One side wall of a robot's runner slide joins a horizontal guide to a vertical one. Positions count from the horizontal rail's centre line, x along it. On the outer side, two guide blocks at x = ±30 mm each take two M5 screws 32 mm apart vertically, and a striker takes M5 at x = 46, 51 and 65 mm down. On the inner side, two vertical guide blocks centred 48 and 178 mm down take four M4 each, 26 mm square; a stop bracket takes M6 at x = -37, 33 and 49 mm down; a shelf takes M6 at x = ±48, 144.5 mm down. Fixed absorber holders pass the outer face with 2 mm to spare, 32 to 71 mm down. A cylinder mount stands on the top edge, 25 mm up, with M5 at x = 22 and 44. Its cylinder pushes 240 N along x, 42 mm above that edge. The 6 kg arm lands on the stop bracket with about 0.4 kN. 300 a year.

Both guides bolt to this wall from opposite sides, so its two faces have to be flat and parallel, or the arm hangs crooked. That points to milling, from 6061, which is light on a slide that starts and stops every cycle.

At 12 mm thick, the plate can sink the M5 and M6 heads and still leave 5.5 mm or more under them. Blocks sit on one face while their screws enter from the other. The absorber holders pass the outer face at 2 mm, so the stop bracket's M6 heads and the upper vertical block's M4 heads have to disappear. The lower block's M4 heads, clear of the holders, are sunk to take the same screws, and the M5 heads on the inner face are sunk too; only the shelf's screws keep theirs outside. The top edge is also just thick enough for the mount's M5 threads, 12 mm deep. At the brief's x = 22, though, a thread would have only 0.8 mm of metal between it and a block screw's counterbore, too little beside a tightened screw. That thread therefore stands at x = 20, which leaves 2.8 mm, and the mount's designer is asked to move its hole the same 2 mm, to x = 20. That must be settled before the plate is made, because a screw through a hole left at x = 22 would miss the thread.

The body is 110 mm wide, which covers the horizontal blocks' screws and the shelf's. Only the lower vertical block reaches further down, so below the shelf the plate narrows to a tail 50 mm wide, ending 202 mm under the rail. The striker's holes are tapped through. Paint finishes it, with the guide blocks' seats on both faces and the tapped holes masked.

The model, in CadQuery:

```python
"""Far cheek. Of the runner slide.

The solid's z = 0 is the horizontal rail's centre line, and its inner face lies at y = 0.
Heights named _H or _HS count from a level 83 mm under that line; KICK_H takes them to it.
"""

import cadquery as cq

SIDES = (-1, 1)
PITCH = {3: 0.5, 4: 0.7, 5: 0.8, 6: 1.0, 8: 1.25, 10: 1.5}
CLEAR = {3: 3.4, 4: 4.5, 5: 5.5, 6: 6.6, 8: 9, 10: 11, 12: 13.5}
SINK = {4: (8, 4.5), 5: (9.5, 5.5), 6: (11, 6.5), 8: (15, 9)}
PAD_T = 8
GUIDES = {20: (20, 15.5, 9.5, 8.5, 5, 42, 28, 6, 7), 15: (15, 12.5, 7.5, 5.3, 4, 34, 24, 4.5, 6)}
BLOCKS = {"long": (20, 69, [(16 * s, 16 * t) for s in SIDES for t in SIDES]), "short": (20, 50, [(16 * s, 0) for s in SIDES]),
          "arm": (15, 57, [(13 * s, 13 * t) for s in SIDES for t in SIDES])}
DECK_T = 15
PLATE_H = PAD_T + GUIDES[20][6]
TOP_H = PLATE_H + DECK_T
KICK_HIGH = 64
KICK_H = TOP_H + KICK_HIGH / 2
VERTICAL = 650
CHEEK_L, CHEEK_T, CHEEK_TOP_H, KICK_BLOCK_X = 110, 12, 108, 30
SHELF_H, SHELF_T, SHELF_SCREW_XS = -69, 15, ((-48, -31, 31, 48), (-48, 48))  # near side, far side
ARM_L = 890
ARM_H = -172
ARM_TOP_H = ARM_H + ARM_L
ROD_OUT = 50
COUPLING_L = 45
COUPLING_GRIP = 17
RAISED_H = SHELF_H + SHELF_T - ROD_OUT + COUPLING_GRIP - COUPLING_L  # what a lift rod pulls on stands this high when its arm is right up
RISES = (250, RAISED_H - ARM_H)
ARM_BLOCK_PITCH = 130
ARM_BLOCK_IN = 37
TAIL_W = 50
ARM_BLOCK_HS = [[ARM_H + rise + ARM_BLOCK_IN + ARM_BLOCK_PITCH * k for k in (0, 1)] for rise in RISES]
KICK_CYLINDERS = ((-9, -41, 100), (14, 113, 150))  # nose face on its slide
MOUNT_SCREW_XS = (6, 30)  # from the cylinder's nose face; the first keeps 2.8 from a block screw's counterbore
NUT_PITCH = 16  # of a double slot nut
STRIKER_XS = (36, 46)
STRIKER_H = 25
STRIKER_SCREW = 7
LANDING_X = 37
LANDING_T = 30
LANDING_OUT = 21
STOP_SIDES = (1, -1)  # the side of its arm that a stroke stop is on
STOP_HIGHS = (48, 30)
LANDING_HS = [ARM_TOP_H - high + rise - VERTICAL for high, rise in zip(STOP_HIGHS, RISES)]  # a stop that is pushed to the top lands at full stroke

KICK_BLOCK_SCREWS = [(KICK_BLOCK_X * s, z) for s in SIDES for z, _ in BLOCKS["short"][2]]
ARM_BLOCK_SCREWS = [[(x, h + z - KICK_H) for h in hs for x, z in BLOCKS["arm"][2]] for hs in ARM_BLOCK_HS]
LANDING_SCREWS = [[(LANDING_X * side, h - LANDING_OUT - (LANDING_T + NUT_PITCH * s) / 2 - KICK_H) for s in SIDES] for side, h in zip(STOP_SIDES, LANDING_HS)]

half, top, low, tail = CHEEK_L / 2, CHEEK_TOP_H - KICK_H, SHELF_H - KICK_H, ARM_BLOCK_HS[1][0] - 24 - KICK_H
corners = [(TAIL_W / 2, tail), (TAIL_W / 2, low - 20), (half, low), (half, top)]

# The plate, its corners rounded from the top down
part = (
    cq.Workplane("XZ")
    .polyline(corners + [(-x, z) for x, z in corners[::-1]])
    .close()
    .extrude(-CHEEK_T)
    .edges("|Y").edges(">Z").fillet(3)
    .edges("|Y").edges(">>Z[2]").fillet(4)
    .edges("|Y").edges(">>Z[1]").fillet(10)
    .edges("|Y").edges("<Z").fillet(4)
)

# What all cheeks share, drilled from the inner face
part = (
    part.copyWorkplane(cq.Workplane("XZ"))
    .pushPoints(KICK_BLOCK_SCREWS)
    .cboreHole(CLEAR[5], *SINK[5])
    .pushPoints([(x, SHELF_H + SHELF_T / 2 - KICK_H) for x in SHELF_SCREW_XS[1]])
    .hole(CLEAR[6])
    .pushPoints([(STRIKER_XS[1], STRIKER_H + STRIKER_SCREW * s - KICK_H) for s in SIDES])
    .hole(5)
)

# For an arm's guide blocks and its landing bracket, from the outer face; points are (z, x)
part = (
    part.copyWorkplane(cq.Workplane("ZX", origin=(0, CHEEK_T, 0)))
    .pushPoints([(z, x) for x, z in ARM_BLOCK_SCREWS[1]])
    .cboreHole(CLEAR[4], *SINK[4])
    .pushPoints([(z, x) for x, z in LANDING_SCREWS[1]])
    .cboreHole(CLEAR[6], *SINK[6])
)

# Blind M5 threads in the top edge, for the kick cylinder's mount
mount_screws = [(KICK_CYLINDERS[1][0] + x, 0) for x in MOUNT_SCREW_XS]
result = (
    part.copyWorkplane(cq.Workplane("XY", origin=(0, CHEEK_T / 2, top)))
    .pushPoints(mount_screws)
    .hole(5, 12)
    .pushPoints(mount_screws)
    .hole(round(5 - PITCH[5], 1), 12 + 2 * PITCH[5])
)
```
